Keeps a plastic wheel hub from sliding off its metal drive shank. Datum: the hub's outer face on the axle.

- The shank ends level with that face. It is 9.9 mm in diameter with flats 7.9 apart, and sits in a 10 mm bore, which a chamfer opens to 10.9 mm at the face.
- An M4 x 12 cap screw, head 7 mm in diameter and 4 high, goes into the shank's end. The thread there is 11 mm deep. It is tightened to 1.5 N m, about 1.9 kN, and that force must go into the shank.
- A wheel cover surrounds the part, with a 13.3 mm bore and a boss 7.75 mm high. It must slide off with this part in place, and the screw should not stick out far enough to catch.
- Used indoors; 3,000 a year.

A flat washer would hold the hub but leave the screw head in an open well, so I make it a cup that fills the cover's boss. It is turned from 6061-T6 bar, parted off and then faced on its seat.

The outside is 13 mm: 0.15 mm clear of the cover all round. Its 0.3 mm chamfer leaves a seat 12.4 mm across, which laps the hub by (12.4 - 10.9) / 2 = 0.75 mm at the bore's mouth. At 7.75 mm high it ends level with the boss.

The floor is 4 mm thick, which leaves 8 mm of the screw in the shank, twice its diameter and short of the thread's end. The head then stands only 0.25 mm proud. Under the head the pressure is 1,900 N / 24 mm² = 79 MPa, well below yield, and it passes straight down into the shank. The 8.5 mm bore gives the head room.

The model, in CadQuery:

```python
"""Cup washer."""

import cadquery as cq

COVER_H = 7.75
EDGE = 0.3
CUP_D, CUP_BORE, CUP_FLOOR, CUP_HOLE = 13, 8.5, 4, 4.3

result = (
    cq.Workplane("XY")
    .circle(CUP_D / 2)
    .extrude(COVER_H)
    .faces(">Z")
    .workplane()
    .cboreHole(CUP_HOLE, CUP_BORE, COVER_H - CUP_FLOOR)
    .faces(">Z")
    .edges()
    .chamfer(EDGE)
    .faces("<Z")
    .edges("%CIRCLE")
    .edges(cq.selectors.RadiusNthSelector(-1))
    .chamfer(EDGE)
)
```
